Twelve of these, one on each stator tooth, drive a 24 V motor. Four in series form a phase. Lengths are from the stack's rear end, radii from the shaft axis along the tooth's middle line.

- Torque: 0.5 N m from 10 A at 3,000 rpm. One turn on every tooth is estimated to add 0.0051 N m per ampere.
- 20 A for moments.
- Insulated tooth: 5.8 mm wide and straight for 27 mm, with a half-round crown of radius 2.9 mm beyond that at each end, 32.8 mm in all. The winding space runs from radius 21.2 to 28.1 mm and widens outward.
- A needle 2 mm wide winds from the bore and needs a free lane beside the finished neighbour.
- End turns may stand 7 mm off the stack.
- Both ends leave rearward, through slots 1.15 mm wide in the rear insulator's wall, into 1.3 mm holes, 29.4 mm out, in a board whose far face is 8.6 mm from the stack. The start's hole lies 3.48 mm to one side of the tooth's middle line, the finish's 4.63 mm to the other.
- 72,000 a year.

Ten turns give 0.051 N m per ampere, just enough for 0.5 N m from 10 A; nine would need 10.9 A. At 3,000 rpm the back-EMF is 0.051 x 314 = 16 V, which leaves room under 24 V.

The wire is enamelled copper, AWG 18, 1.1 mm over its enamel, laid by needle at a pitch of 1.15 mm. Six turns run from the yoke to the shoe and four come back over them. The short second layer lies toward the yoke, where the slot is wide, and so leaves the needle its lane.

An even number of layers brings both ends out at the yoke. Each end steps outward by 1.9 mm to radius 29.4 mm and then runs straight to 9.4 mm from the stack. It stands 0.8 mm proud of the board for soldering. Where the wire changes layer it swings out 1 mm further, over the turns below.

CAD program (OpenSCAD, mm):

```openscad
// Coil. z = 0 is the stack's rear end, and the rear lies toward -z; x points outward along the tooth, from x = 0 at COIL_U (27.5) from the shaft axis.

$fn = 96;

SHEET = 0.5;
SHEETS = 50;
STACK_L = SHEET * SHEETS;
TOOTH_W = 5.2;
TOOTH_ROOT = 28.4;
LINER_T = 0.25;
LINER_PLAY = 0.05;
LINED = LINER_PLAY + LINER_T;
PLINTH = 1;
GUARD_H = 7;
WIRE_D = 1.1;  // AWG 18 over its enamel
WIRE_PITCH = 1.15;
INNER_TURNS = 6;  // finished coils leave a lane of 2.4 from the mouth to the slot's back, for a needle 2 wide
OUTER_TURNS = 4;
COIL_U = TOOTH_ROOT - LINED - WIRE_PITCH / 2;
COIL_R1 = TOOTH_W / 2 + LINED + WIRE_PITCH / 2;
COIL_R2 = COIL_R1 + WIRE_PITCH;
CROSSOVER = 1;
JOG_Z = 0.8;  // each end of a coil steps outward into its slot in the insulator's wall
JOG_R = 1.65;
JOG_ANGLE = 60;
JOG_L = 0.3;
TAIL_U = COIL_U + 2 * JOG_R * (1 - cos(JOG_ANGLE)) + JOG_L * sin(JOG_ANGLE);
RING_T = 1.6;
TAIL_PROUD = 0.8;
COIL_TAIL = GUARD_H + RING_T + TAIL_PROUD;

WIRE_FN = 48;
eps = 0.01;

// Where the wire lies along the slots, as [x, y]: one layer from the yoke to the shoe, then a shorter one back to the yoke, where the slot is wide.
coil_path = [
    for (k = [0 : INNER_TURNS - 1], side = [1, -1]) [-k * WIRE_PITCH, side * COIL_R1],
    for (k = [OUTER_TURNS - 1 : -1 : 0], side = [1, -1]) [-k * WIRE_PITCH, side * COIL_R2]
];
last = len(coil_path) - 1;

// z of the turn after straight k. The change of layer stands out further, over the turns below it.
function turn_z(k) =
    k < 0 || k == last ? -JOG_Z
    : k % 2 == 0 ? STACK_L + PLINTH
    : -PLINTH - (k == 2 * INNER_TURNS - 1 ? CROSSOVER : 0);

// Wire along z, running eps into its neighbours at both ends.
module straight(l) {
    translate([0, 0, -eps])
        cylinder(d = WIRE_D, h = l + 2 * eps, $fn = WIRE_FN);
}

// Wire bent about z, from +x.
module bend(r, angle) {
    rotate_extrude(angle = angle)
        translate([r, 0])
            circle(d = WIRE_D, $fn = WIRE_FN);
}

// Half a circle from p to q, bulging away from the stack.
module end_turn(p, q, z) {
    d = q - p;
    translate([(p.x + q.x) / 2, (p.y + q.y) / 2, z])
        rotate([0, 0, atan2(d.y, d.x)])
            rotate([z > 0 ? 90 : -90, 0, 0])
                bend(norm(d) / 2, 180);
}

// An end of the wire, from the last straight out to its tip.
module coil_tail(y) {
    x = TAIL_U - COIL_U;
    z = -JOG_Z - 2 * JOG_R * sin(JOG_ANGLE) - JOG_L * cos(JOG_ANGLE);

    translate([JOG_R, y, -JOG_Z])
        rotate([90, 0, 0])
            rotate([0, 0, 180])
                bend(JOG_R, JOG_ANGLE);
    translate([JOG_R * (1 - cos(JOG_ANGLE)), y, -JOG_Z - JOG_R * sin(JOG_ANGLE)])
        rotate([0, 180 - JOG_ANGLE, 0])
            straight(JOG_L);
    translate([x - JOG_R, y, z])
        rotate([90, 0, 0])
            bend(JOG_R, JOG_ANGLE);
    translate([x, y, -COIL_TAIL])
        cylinder(d = WIRE_D, h = z + COIL_TAIL + eps, $fn = WIRE_FN);
}

union() {
    for (end = [0, last])
        coil_tail(coil_path[end].y);

    for (k = [0 : last]) {
        p = coil_path[k];
        z0 = turn_z(k - 1);
        z1 = turn_z(k);
        translate([p.x, p.y, min(z0, z1)])
            straight(abs(z1 - z0));
        if (k < last)
            end_turn(p, coil_path[k + 1], z1);
    }
}
```
